To keep an aircraft's nose wheel from turning on its telescopic leg, a 30 mm rod slides along behind the leg's cylinder. This part holds the rod's bush to the cylinder. The cylinder is 90 mm outside, and the rod's axis runs parallel to it, 70 mm behind its centre. The bush is 34 mm outside and 20 mm long, and is pressed in. The rod slides 260 mm and pushes sideways with up to 3.2 kN when the tyre is loaded from the side. The cylinder is a welded steel assembly that is hardened afterwards. Two are needed a year.

Alignment matters more than strength here. The rod would bind if its bush stood askew, and both welding and hardening pull the part. So the 34 mm seat is finished last, ground parallel to the cylinder.

The lug is cut by laser from 42CrMo4, which welds to the cylinder and hardens with it. It is 20 mm thick, the full length of the bush, which then bears 3,200 N / (30 × 20 mm²) = 5.3 MPa.

There are 10 mm of steel on either side of the seat, so the lug is 54 mm wide, and it keeps that width to the cylinder. At the weld, 25 mm from the rod's axis, bending is only about 8 MPa. The width is there for the seat and for a long weld.

The end toward the cylinder is cut to a 90.2 mm circle, so it saddles the wall and sets its own distance.

The model, in CadQuery:

```python
"""Guide lug. About its bush; it is welded to the back of the nose cylinder."""

import cadquery as cq

STRUT_D = 90
GUIDE_AFT = 70
GUIDE_BUSH = (34, 20)

half = GUIDE_BUSH[0] / 2 + 10

strut = (
    cq.Workplane("XY", origin=(0, -GUIDE_AFT, 0))
    .circle((STRUT_D + 0.2) / 2)
    .extrude(GUIDE_BUSH[1], both=True)
)

result = (
    cq.Workplane("XY")
    .moveTo(half, 0)
    .threePointArc((0, half), (-half, 0))
    .lineTo(-half, -GUIDE_AFT)
    .lineTo(half, -GUIDE_AFT)
    .close()
    .moveTo(0, 0)
    .circle(GUIDE_BUSH[0] / 2)
    .extrude(GUIDE_BUSH[1] / 2, both=True)
    .cut(strut)
)
```
